Wanted: the removable front half of a clamp that holds a steering handlebar on a 48 mm upright tube of a lift assist. The rear half is a steel block, 92 mm wide and 44 mm high, whose face lies 1 mm behind the tube's axis. It has four M6 threads, 39 mm to each side of the axis and 11 mm above and below mid-height.

The joint must withstand 78 N m about the tube from the operator's push, by friction alone, for which each screw pulls with about 5 kN. The operator stands in front, so keep it slim. Indoor use, 60 a year.

The screws pull on two ears while the tube pushes back in the middle, so the ears are bent whenever the clamp is tight. That is why I use S355 here, and make the ears 10 mm thick where the strap over the tube is only 6 mm.

The cap begins 1 mm in front of the tube's axis. With the rear half 1 mm behind it, a gap of 2 mm stays open and all the screw force goes into the tube.

Ear and strap meet in a fillet of 8.5 mm radius, which spreads the bending. It runs out 33 mm from the middle, and a 10 mm screw head at 39 mm starts at 34, so the heads still sit flat. Width and height follow the block, 92 by 44 mm. The cap is milled from a block, with four 6.6 mm holes from the drill jig, and painted.

The model, in OpenSCAD:

```openscad
// Clamp cap.

$fn = 96;

TUBE_D = 48;
CLAMP_W = 92;
CLAMP_H = 44;
CLAMP_GAP = 1;
CLAMP_EAR = 11;
CLAMP_SCREW = [39, 11];
CLEAR = 6.6; // M6
SIDES = [-1, 1];
eps = 0.01;

module outline() {
    difference() {
        offset(r = -8.5) offset(delta = 8.5) {
            circle(TUBE_D / 2 + 6);
            square([2 * CLAMP_EAR, CLAMP_W], center = true);
        }
        translate([CLAMP_GAP - CLAMP_W, -CLAMP_W])
            square([CLAMP_W, 2 * CLAMP_W]);
        circle(TUBE_D / 2);
    }
}

module clamp_holes() {
    for (y = SIDES, z = SIDES)
        translate([0, y * CLAMP_SCREW[0], CLAMP_H / 2 + z * CLAMP_SCREW[1]])
            rotate([0, 90, 0])
                cylinder(d = CLEAR, h = CLAMP_EAR + eps);
}

module clamp_cap() {
    difference() {
        linear_extrude(CLAMP_H) outline();
        clamp_holes();
    }
}

clamp_cap();
```
